- Two copper leaves grip a 6 mm fuse blade, but warm copper relaxes. This part keeps them pressed together for the product's life.
- Datum: underside of the copper foot, on the jaw's centre plane; z up.
- It must pass under the foot, where the seat leaves 3 mm of depth in a slot 2.6 mm wide, and rise outside the leaves. Their bent roots spread to about 22 mm in its plane, near z = 3.6.
- It bears in round seats, 2.6 mm across with a 118° cone, in the leaves' outer faces at z = 23.4. Those faces are 9.0 mm apart when empty; a blade moves each about 0.6 mm outward.
- Force wanted: about 40 N empty, 55 to 60 N on a blade.
- The same jaw in the next pole is 35.3 mm away, and 8 mm of air must remain between them when both are empty.
- 200,000 a year, indoors, fitted by pushing on from one side.

A long, even spring force in a 2.6 mm slot suits round wire. I use 2.4 mm spring steel, bent in one plane on a wire former, stress relieved and then zinc plated. Plating leaves hydrogen in wire this hard, which can crack it under lasting load, so the springs are baked at about 200 °C straight after plating.

The moment is greatest at the back: 57 N × 25 mm / 1.36 mm³ = 1,050 MPa, which spring wire of this size can carry. To press about 41 N when empty, the corners are bent some 3.5° tighter than they sit. Both forces are estimates to be tested.

The back is straight for 14.4 mm, then turns up on 5.2 mm radii. That puts the legs 22.4 mm apart inside, clear of the roots, and 27.2 mm outside, which leaves 8.1 mm to the next pole with both jaws empty. The flanks curve inward on a 20 mm radius. The tips turn in square to the leaves, and their 0.3 mm chamfers bear in the cones.

CAD program (OpenSCAD, mm):

```openscad
// Jaw spring, as it sits in an empty jaw.
// Origin: middle of the wire, at the centre of the back, 1.6 mm below the underside of the copper foot.
// y is up here, the brief's z.

$fn = 96;

WIRE = 2.4;
BOW_BACK = 14.4;
FLANK_R = 20;
FLANK = 33;
BOW_LEG = 3.7;
BOW_R = 5.2;  // it runs outside the bent roots
BOW_RISE = 4.2;
TIP_R = 3.6;  // the tips are turned in, square to the leaves
TIP_L = 0.4;
TIP_EDGE = 0.3;

BEND_STEP = 2;  // degrees between the rings of a bend

// Centres of the bends
corner = [BOW_BACK / 2, BOW_R];
flank = [corner.x + BOW_R - FLANK_R, corner.y + BOW_RISE];
tip = flank + (FLANK_R - TIP_R) * [cos(FLANK), sin(FLANK)]
    + BOW_LEG * [-sin(FLANK), cos(FLANK)];

// A station is [x, y, direction to the outside of the bow, wire radius].
function bend(centre, r, from, to) =
    let (n = ceil((to - from) / BEND_STEP))
    [for (i = [0 : n])
        let (a = from + (to - from) * i / n)
        [centre.x + r * cos(a), centre.y + r * sin(a), a, WIRE / 2]];

// Middle line of one half of the jaw spring, from its back to its tip.
function bow_path() = concat(
    bend(corner, BOW_R, -90, 0),
    bend(flank, FLANK_R, 0, FLANK),
    bend(tip, TIP_R, FLANK, 90),
    [
        [tip.x - TIP_L + TIP_EDGE, tip.y + TIP_R, 90, WIRE / 2],
        [tip.x - TIP_L, tip.y + TIP_R, 90, WIRE / 2 - TIP_EDGE]
    ]
);

// Round wire through all stations, closed by a flat face at each end.
module wire(path) {
    n = $fn;
    last = len(path) - 1;
    points = [
        for (s = path, j = [0 : n - 1])
            let (t = 360 * j / n, out = s[3] * cos(t))
            [s.x + out * cos(s[2]), s.y + out * sin(s[2]), s[3] * sin(t)]
    ];
    sides = [
        for (i = [0 : last - 1], j = [0 : n - 1])
            let (k = (j + 1) % n)
            [i * n + j, i * n + k, (i + 1) * n + k, (i + 1) * n + j]
    ];
    ends = [
        [for (j = [0 : n - 1]) n - 1 - j],
        [for (j = [0 : n - 1]) last * n + j]
    ];
    polyhedron(points = points, faces = concat(sides, ends), convexity = 4);
}

half = bow_path();
other_half = [
    for (i = [len(half) - 1 : -1 : 0])
        let (s = half[i])
        [-s.x, s.y, 180 - s[2], s[3]]
];

wire(concat(other_half, half));
```
